- Carries a screw-on antenna on a drone's skin, so that it can be changed from outside.
- Datum: the antenna's axis, upright, and the face on which the antenna seats.
- The skin is 1.2 thick and slopes 3.5 degrees at all three places. Its hole can be cut to suit.
- Jack: sealed against rain, 1/4-36 thread, 6.35 diameter, with a hexagon 8 across flats and 2 high under its shoulder. It comes from inside on its cable and stands 9 above the face. A nut holds it from outside.
- Antennas are up to 22 across at their rim and up to 160 tall.
- Air load: 1.5 N halfway up the tallest.
- The jack must not turn when an antenna is screwed on.
- Rain from above. 450 a year, painted like the skin.

An upright antenna on a sloping skin needs a wedge, and a jack that must not turn needs a hexagonal pocket. Powder printing makes both in one piece of PA12.

The flange is 24 mm across, a little more than the widest antenna. Its top is level and its underside slopes 3.5 degrees, so it is 2 mm thick at the middle and 1.3 to 2.7 mm at the edges. Turned half round, the same mount suits a skin that slopes the other way.

A skirt of 16 mm reaches 8 mm down, centres the mount in a 16.2 mm hole and adds bonding length. It is hollow, 12 mm wide, so the jack's hexagon can come up from inside. The pocket is 8.3 mm across flats and 2 mm deep. Above it 2 mm of panel is clamped between shoulder and nut, with a 6.6 mm bore.

The model, in CadQuery:

```python
"""Antenna mount. Its face lies on Z = 0, and its flange on a skin that falls toward +Y. A hexagon keeps the jack from turning."""

import math

import cadquery as cq

BOND = 0.1  # three of these are the play of the jack's hexagon in its pocket
ANTENNA_FLANGE, ANTENNA_SKIRT, ANTENNA_SLOPE = (24, 2), (16, 8), 3.5  # the mount of each antenna's jack: diameter and depth; the skin's slope
SMA = 6.35
SMA_HEXAGON = (8, 2)
LEAD_IN = 0.5


def turned(profile):
    """Revolved about Z from (radius, z) corners."""
    return cq.Workplane("XZ").polyline(profile).close().revolve(360, (0, 0, 0), (0, 1, 0))


(flange, panel_t), (skirt, depth), (across, high) = ANTENNA_FLANGE, ANTENNA_SKIRT, SMA_HEXAGON
bore, hollow = (SMA + 0.25) / 2, skirt / 2 - 2
fall = flange * math.tan(math.radians(ANTENNA_SLOPE))

above_skin = (
    cq.Workplane("YZ")
    .polyline([(-flange, 0), (-flange, fall - panel_t), (flange, -fall - panel_t), (flange, 0)])
    .close()
    .extrude(flange, both=True)
)
mount = (
    cq.Workplane("XY")
    .circle(flange / 2)
    .extrude(-depth)
    .intersect(above_skin)
    .union(turned([(0, -1), (skirt / 2, -1), (skirt / 2, LEAD_IN - depth), (skirt / 2 - LEAD_IN, -depth), (hollow, -depth), (hollow, -panel_t - high), (0, -panel_t - high)]))
    .cut(cq.Workplane("XY").circle(bore).extrude(-depth))
    .cut(
        cq.Workplane("XY", origin=(0, 0, -panel_t))
        .polygon(6, (across + 3 * BOND) / math.cos(math.pi / 6))
        .extrude(-high)
    )
)

result = mount
```
